- Job: the tread of a drive wheel on an indoor delivery robot; it must grip smooth floors quietly.
- Datum: the wheel's axis and the middle of its rim.
- Rim: aluminium, 140 mm across and 40 mm wide, plain cylinder.
- Axle: 80 mm above the floor.
- Load: up to 420 N on the floor; 20 N m peak torque either way.
- Motion: 1.5 m/s, with frequent turns on the spot that scrub the tread sideways.
- Dry halls, no oil. 200 pieces a year.

Rim and axle height leave a ring 10 mm thick, so the choices are compound, hold and edges. Natural rubber grips dry floors well and gives a little over joints.

It is moulded straight onto the hub and bonded as it cures. The peak torque is 20 N m / 70 mm = 286 N at the rim, spread over 17,600 mm², or 0.016 MPa. The bond needs no teeth or grooves in the rim, and the hub stays a plain turning. A small two-part mould is enough. Both outer edges are rounded 4 mm so that they do not tear when the wheel scrubs on the spot, which leaves a 32 mm flat tread.

CAD program (build123d, mm):

```python
"""Tyre. z runs outward along the wheel's axis from the gearbox's face; the middle of the rim lies at z = 38."""

from build123d import *

WHEEL_D, WHEEL_W, TRACK, TYRE_T, TYRE_EDGE_R = 160, 40, 500, 10, 4
ARM_Y = 212  # the gearbox's face; sizes along the axle count outward from here
RIM_AT = TRACK / 2 - WHEEL_W / 2 - ARM_Y
HUB_D = WHEEL_D - 2 * TYRE_T


def revolved(*points):
    """The solid of (radius, z) points about z."""
    with BuildPart(mode=Mode.PRIVATE) as solid:
        with BuildSketch(Plane.XZ):
            with BuildLine():
                Polyline(points, close=True)
            make_face()
        revolve(axis=Axis.Z)
    return solid.part


def rims(part, *places):
    """The round edges at these (diameter, z)."""
    return [e for e in part.edges().filter_by(GeomType.CIRCLE) for d, z in places if abs(2 * e.radius - d) < 0.005 and abs(e.arc_center.Z - z) < 0.005]


def tube(outer, inner, z0, z1):
    return revolved((inner / 2, z0), (outer / 2, z0), (outer / 2, z1), (inner / 2, z1))


with BuildPart() as tyre:
    add(tube(WHEEL_D, HUB_D, RIM_AT, RIM_AT + WHEEL_W))
    fillet(rims(tyre, (WHEEL_D, RIM_AT), (WHEEL_D, RIM_AT + WHEEL_W)), TYRE_EDGE_R)

result = tyre.part
```
